A thin-section ball bearing in a robot's forearm gearbox could creep out of its seat. Find a way to keep its outer ring in.

All sizes are about the bearing's axis:
- The bearing is 40 × 52 × 7 mm, and its outer ring lies flush with the floor of a recess 100 mm in diameter and 4 mm deep.
- The forearm's spigot enters that recess and ends 0.5 mm above the floor. Its bore is 64 mm, so it can't touch the bearing.
- The forearm must still seat on its own face outside the recess.
- A 44 mm tube turns through the middle.

Only spur gears run here, so the push along the axis is slight. The place is greased and closed for years. We build 60 gearboxes a year.

The spigot stops short of the bearing by 6 mm all round, so something flat has to bridge from one to the other. A plain ring in the 0.5 mm gap does it without screws or a groove.

It is 0.4 mm thick. The 0.1 mm left over lets the forearm seat on its own face, provided that the recess's depth and the spigot's length are each held to ±0.03 mm. At the usual ±0.1 mm the gap could shrink to 0.3 mm, and the ring would hold the forearm off. The bearing can creep by the same 0.1 mm, and by some 0.03 mm more as the ring tips over the edge of the spigot's bore. The outside is 99 mm, which drops into the 100 mm recess and centres itself within half a millimetre. The 48 mm hole overlaps the bearing's outer ring by 2 mm and clears the turning tube by 2 mm; even with the ring pushed fully to one side, 1.5 mm remains.

Stainless 304 sheet needs no coating, which would use up part of the 0.1 mm. Laser cutting gives both circles in one step and needs no tool.

The part in CadQuery (millimetres):

```python
"""Bearing retainer. Lies under the forearm's spigot, and keeps the outer ring of the turning tube's bearing in its seat."""

import cadquery as cq

BEARING_OUTSIDE = 52  # 6808
ROOT_PILOT = 100
RETAINER_T = 0.4

result = (
    cq.Workplane("XY")
    .circle((ROOT_PILOT - 1) / 2)
    .circle((BEARING_OUTSIDE - 4) / 2)
    .extrude(RETAINER_T)
)
```
